In an underwater well camera this ring joins a glass window to the steel body above it. The window is a quartz tube, 66 mm outside and 54 mm inside, that seats on a 0.5 mm soft ring and has a 2 mm lead-in at its mouth. The body tube is 75 mm outside; its mouth has an M68 × 1.5 thread 12 mm deep, then a relief and a lead-in that end 17.1 mm from its face, then a 65 mm bore. A camera drive 42 mm across turns inside the ring. Above, a plate stands on three M3 studs on a 26.5 mm radius, at 60°, 180° and 300°, and presses down with 500 N to clamp the window. Outside pressure reaches 4.5 MPa, in well water. The yearly need is 200.

Both joints must stay dry at 4.5 MPa with nothing moving in them, so each is a spigot with one or two O-rings. The ring is turned from 304 hollow bar, which fresh well water doesn't rust.

Downward, a 53.9 mm spigot, 8 mm long, enters the glass. Its groove starts 2.7 mm from the shoulder, just past the glass's lead-in. Upward, the M68 thread comes first and the seals after it: two grooves at 19 and 23.3 mm from the shoulder, beyond the tube's lead-in, on a 64.94 mm land. All seal grooves leave 1.5 mm for 2 mm cord, a squeeze of a quarter.

The 45 mm bore clears the turning drive by 1.5 mm. The upper face takes the plate's 500 N, and its three blind M3 threads leave 3 mm of metal to the seal grooves. Between the shoulders, two flats 70 mm apart take a spanner.

The part in OpenSCAD (millimetres):

```openscad
// Bulkhead. Heights run up from the camera's lower end: the shoulder over the glass is at z = 123, and the one under the body tube at z = 131.

$fn = 192;
eps = 0.01;

PITCH = [[1.6, 0.35], [2, 0.4], [2.5, 0.45], [3, 0.5], [4, 0.7], [5, 0.8], [6, 1], [8, 1.25], [10, 1.5], [12, 1.75], [14, 2]];
PROBE_D = 75;
PROBE_BORE = 65;
BULKHEAD_AT = 123;
TUBE_AT = 131;
BODY_FLATS = 70;
BODY_THREAD = 68;
THREAD_L = 12;
RELIEF_W = 3.15;
RELIEF_DEPTH = 1.2;
SEAL_FIT = 0.06;
SEAL_GROOVE_W = 2.65;
SEAL_GROOVE_DEPTH = 1.5;
SPIGOT_L = 28;
SPIGOT_SEALS = [19, 23.3];
WINDOW_BORE = 54;
WINDOW_SPIGOT = 8;
WINDOW_FIT = 0.1;
ROOM_D = 45;
CHASSIS_POST_R = 26.5;
POST_ANGLES = [60, 180, 300];

// Round holes from start, where they open, to end.
module hole(d, start, end, at = [[0, 0]]) {
    mouth = start - sign(end - start) * eps;
    for (p = at)
        translate([p[0], p[1], min(mouth, end)])
            cylinder(d = d, h = abs(end - mouth));
}

// Blind tapped holes, drilled three pitches deeper than their thread.
module tapped(d, start, end, at = [[0, 0]]) {
    pitch = lookup(d, PITCH);
    hole(d, start, end, at);
    hole(d - pitch, start, end + sign(end - start) * 3 * pitch, at);
}

// Two flats, toward -y and +y.
module spanner_flats(across, start, end) {
    for (side = [-1, 1])
        translate([-across, side > 0 ? across / 2 : -across, start - eps])
            cube([2 * across, across / 2, end - start + 2 * eps]);
}

// The half section of a turned shape, from its corners as [diameter, z].
module half_section(contour) {
    polygon([for (c = contour) [c[0] / 2, c[1]]]);
}

// The half section between an outside or inside contour and the axis.
module to_axis(contour) {
    half_section([[0, contour[0][1]], each contour, [0, contour[len(contour) - 1][1]]]);
}

// Half sections of turned grooves, each [diameter of its floor, from, width], open toward the diameter rim.
module grooves(listed, rim) {
    for (g = listed)
        half_section([[g[0], g[1]], [rim, g[1]], [rim, g[1] + g[2]], [g[0], g[1] + g[2]]]);
}

function polar(radius, angles) = [for (a = angles) [radius * cos(a), radius * sin(a)]];

// The contour of a bore with a lead-in at each end.
function mouths(d, start, end, lead = 0.4) = [
    [d + 2 * lead, start - eps], [d + 2 * lead, start], [d, start + lead],
    [d, end - lead], [d + 2 * lead, end], [d + 2 * lead, end + eps]
];

SEAL_LAND = PROBE_BORE - SEAL_FIT;
GLASS_LAND = WINDOW_BORE - WINDOW_FIT;

// From a shoulder outward: a fine thread, then the land that carries the seals, with its lead-in.
function threaded_spigot(shoulder, way, thread, land, length) =
    [for (s = [[thread, 0], [thread, THREAD_L - 1], [land, THREAD_L], [land, length - 1], [land - 1, length]])
        [s[0], shoulder + way * s[1]]];

function groove_at(floor_d, origin, way, start, width) =
    [floor_d, way > 0 ? origin + start : origin - start - width, width];

function seal_grooves(bore, origin, way, starts) =
    [for (start = starts) groove_at(bore - 2 * SEAL_GROOVE_DEPTH, origin, way, start, SEAL_GROOVE_W)];

function thread_relief(thread, shoulder, way) =
    [groove_at(thread - 2 * RELIEF_DEPTH, shoulder, way, 0, RELIEF_W)];

CHASSIS_POSTS = polar(CHASSIS_POST_R, POST_ANGLES);
BULKHEAD_FROM = BULKHEAD_AT - WINDOW_SPIGOT;
BULKHEAD_TO = TUBE_AT + SPIGOT_L;
BULKHEAD_OUTSIDE = [
    [GLASS_LAND - 0.8, BULKHEAD_FROM], [GLASS_LAND, BULKHEAD_FROM + 0.8], [GLASS_LAND, BULKHEAD_AT],
    [PROBE_D - 2, BULKHEAD_AT], [PROBE_D, BULKHEAD_AT + 1], [PROBE_D, TUBE_AT],
    each threaded_spigot(TUBE_AT, 1, BODY_THREAD, SEAL_LAND, SPIGOT_L)
];
BULKHEAD_INSIDE = mouths(ROOM_D, BULKHEAD_FROM, BULKHEAD_TO);
BULKHEAD_WINDOW_SEAL = seal_grooves(WINDOW_BORE, BULKHEAD_AT, -1, [2.7]);
BULKHEAD_SEALS = seal_grooves(PROBE_BORE, TUBE_AT, 1, SPIGOT_SEALS);
BULKHEAD_RELIEF = thread_relief(BODY_THREAD, TUBE_AT, 1);
POST_THREAD_L = 7;

module bulkhead() {
    difference() {
        rotate_extrude()
            difference() {
                to_axis(BULKHEAD_OUTSIDE);
                to_axis(BULKHEAD_INSIDE);
                grooves(concat(BULKHEAD_WINDOW_SEAL, BULKHEAD_SEALS, BULKHEAD_RELIEF), PROBE_D);
            }
        spanner_flats(BODY_FLATS, BULKHEAD_AT, TUBE_AT);
        tapped(3, BULKHEAD_TO, BULKHEAD_TO - POST_THREAD_L, CHASSIS_POSTS);
    }
}

bulkhead();
```
